A vertical lead screw hangs from a pair of angular contact bearings, Ø22 and 14 mm high together with a 0.2 mm shim on top, and needs a housing; 400 a year. Take the screw's axis and the housing's underside as datum. The bearings start 2 mm up, on a Ø10.5 spacer that turns with the screw. The screw pulls down with 237 N when dosing and pushes up with up to about 100 N when filling, against a retainer on four M3 screws at (±12.5, ±9), 16.2 mm up. The housing fixes to two ribs 9 mm in front of the axis, inner faces 44 mm apart, with M4 threads at x ±26, 8.1 mm up, and a shoulder below. A wall stands 16 mm in front of the axis. A sensor mounts 18 mm behind it on M3 screws 19 mm apart, 12.5 mm up.

Dosing is the larger load and acts downward, so the bearings rest on a solid lip and the screwed retainer takes the smaller one. The lip is 2 mm thick with a Ø17 opening that clears the turning spacer. It is sheared by 237 / (π × 22 × 2) = 1.7 MPa.

I mill the block from 6061-T6 and cut one Ø22 bore for both bearings, which keeps them in line. The bore is 14.2 mm deep, for pair and shim.

The middle is 36 mm wide, passes between the ribs and ends 0.5 mm short of the wall in front. Ears 59 mm across rest on the ribs' shoulder, which carries the pull. Against the pull, the M4 screws only resist tipping: 237 × 9 / 8.1 / 2 = 132 N each. The push when filling would lift the block off the shoulder, so there the screws hold it by friction. At a coefficient of 0.15 this takes 100 / 0.15 / 2 = 333 N of clamping each, and an M4 tightened with 2 N m gives about 2500 N. The rear face is thick enough for the sensor's blind threads to stay clear of the bore.

The model, in FreeCAD:

```python
"""Bearing block."""

import math
import FreeCAD as App
import Part
from FreeCAD import Vector

SCREW_Y = 20  # from the front of the wall to the lead screw's axis; the block itself is drawn about that axis
EDGE, LEAD_IN = 0.5, 0.3  # the ears end this far inside the ribs' outer faces; chamfer on the mouth of the bearing seat
SIDES = (-1, 1)
THREAD_PITCH = {2: 0.4, 2.5: 0.45, 3: 0.5, 4: 0.7}
CLEARANCE = {2: 2.4, 2.5: 2.9, 3: 3.4, 4: 4.5}
DRILL_ANGLE = 140
FOOT_T = 10
WEB_T = 4
BODY_T, RIB_IN, RIB_OUT = 12, 22, 30
BODY_SCREWS = [(s * (RIB_IN + RIB_OUT) / 2, (WEB_T + BODY_T) / 2) for s in SIDES]
NOTCH = 1
M3_THREAD = 6
THREAD_L = 104
SPACER_L = 2
BEARING_708 = (8, 12.5, 22, 7)
SHIM_T = 0.2  # on top of the pair, picked so that the retainer nips the outer rings
BEARING_FLOAT = 0.5
POST_H = 23.5
PLATE_Z = FOOT_T + POST_H
PLATE_T = 6
PLATE_TOP_Z = PLATE_Z + PLATE_T
SCREW_Z = PLATE_TOP_Z + BEARING_FLOAT + SPACER_L
BLOCK_Z = SCREW_Z + THREAD_L
BLOCK_H = SPACER_L + 2 * BEARING_708[3] + SHIM_T
BLOCK_FRONT, BLOCK_BACK, BLOCK_EAR_FRONT, BLOCK_EAR_BACK, BLOCK_LIP_D = -15.5, 18, BODY_T - NOTCH - SCREW_Y, 1, 17
BLOCK_NOSE_W = 36
RETAINER_SCREWS = [(a * 12.5, b * 9) for a in SIDES for b in SIDES]
SENSOR_Z = BLOCK_Z + 12.5
SENSOR_HOLE_X = 9.5


def symmetric(right):
    """A closed outline from its right half, corners (x, y, radius) listed from the bottom up."""
    return right + [(-x, y, r) for x, y, r in reversed(right)]


BLOCK_OUTLINE = symmetric([(BLOCK_NOSE_W / 2, BLOCK_FRONT, 2), (BLOCK_NOSE_W / 2, BLOCK_EAR_FRONT, 3.2), (RIB_OUT - EDGE, BLOCK_EAR_FRONT, 0),
                           (RIB_OUT - EDGE, BLOCK_EAR_BACK, 0), (BLOCK_NOSE_W / 2, BLOCK_EAR_BACK, 3.2), (BLOCK_NOSE_W / 2, BLOCK_BACK, 2)])


UPWARD = App.Rotation()
BACKWARD = App.Rotation(Vector(1, 0, 0), -90)


def facing(way, points):
    """Places at these points, with their z axis turned that way."""
    return [App.Placement(Vector(*p), way) for p in points]


def outline(corners):
    """A face from corners (x, y, radius)."""
    points = [Vector(x, y, 0) for x, y, _ in corners]
    bends = []
    for i, (_, _, radius) in enumerate(corners):
        corner = points[i]
        if not radius:
            bends.append((corner, corner, corner))
            continue
        before = (points[i - 1] - corner).normalize()
        after = (points[(i + 1) % len(points)] - corner).normalize()
        half = before.getAngle(after) / 2
        start = corner + before * (radius / math.tan(half))
        middle = corner + (before + after).normalize() * (radius / math.sin(half) - radius)
        end = corner + after * (radius / math.tan(half))
        bends.append((start, middle, end))
    edges = []
    for i, (start, middle, end) in enumerate(bends):
        edges.append(Part.LineSegment(bends[i - 1][2], start).toShape())
        if corners[i][2]:
            edges.append(Part.Arc(start, middle, end).toShape())
    return Part.Face(Part.Wire(edges))


def point_length(d):
    return d / 2 / math.tan(math.radians(DRILL_ANGLE / 2))


def tap_drill(d):
    return round(d - THREAD_PITCH[d], 2)


def drill_depth(d, thread):
    """Full-diameter depth of the drilled hole under a blind thread."""
    return round(thread + 2 * THREAD_PITCH[d], 1)


def bore(places, *steps, mouth=0, point=False):
    """A round hole down from each place, in steps of (diameter, depth), with a chamfered mouth and, if drilled blind, a point."""
    rim, top = [(0, 0)], 0
    if mouth:
        rim, top = [(0, 0), (steps[0][0] / 2 + mouth, 0)], mouth
    for d, depth in steps:
        rim, top = rim + [(d / 2, -top), (d / 2, -depth)], depth
    rim.append((0, -top - point * point_length(steps[-1][0])))
    section = Part.Face(Part.makePolygon([Vector(r, 0, z) for r, z in rim + rim[:1]]))
    hole = section.revolve(Vector(0, 0, 0), Vector(0, 0, 1), 360)
    return [hole.transformed(place.toMatrix()) for place in places]


def tapped(places, d, thread):
    return bore(places, (d, thread), (tap_drill(d), drill_depth(d, thread)), point=True)


block = outline(BLOCK_OUTLINE).extrude(Vector(0, 0, BLOCK_H))
holes = bore(facing(UPWARD, [(0, 0, BLOCK_H)]),
             (BEARING_708[2], BLOCK_H - SPACER_L), (BLOCK_LIP_D, BLOCK_H), mouth=LEAD_IN)
holes += tapped(facing(UPWARD, [(x, y, BLOCK_H) for x, y in RETAINER_SCREWS]), 3, M3_THREAD + 1)
holes += bore(facing(BACKWARD, [(x, BLOCK_EAR_BACK, BLOCK_H / 2) for x, _ in BODY_SCREWS]),
              (CLEARANCE[4], BLOCK_EAR_BACK - BLOCK_EAR_FRONT))
holes += tapped(facing(BACKWARD, [(s * SENSOR_HOLE_X, BLOCK_BACK, SENSOR_Z - BLOCK_Z) for s in SIDES]), 3, M3_THREAD)

result = block.cut(holes).removeSplitter()
Part.show(result)
```
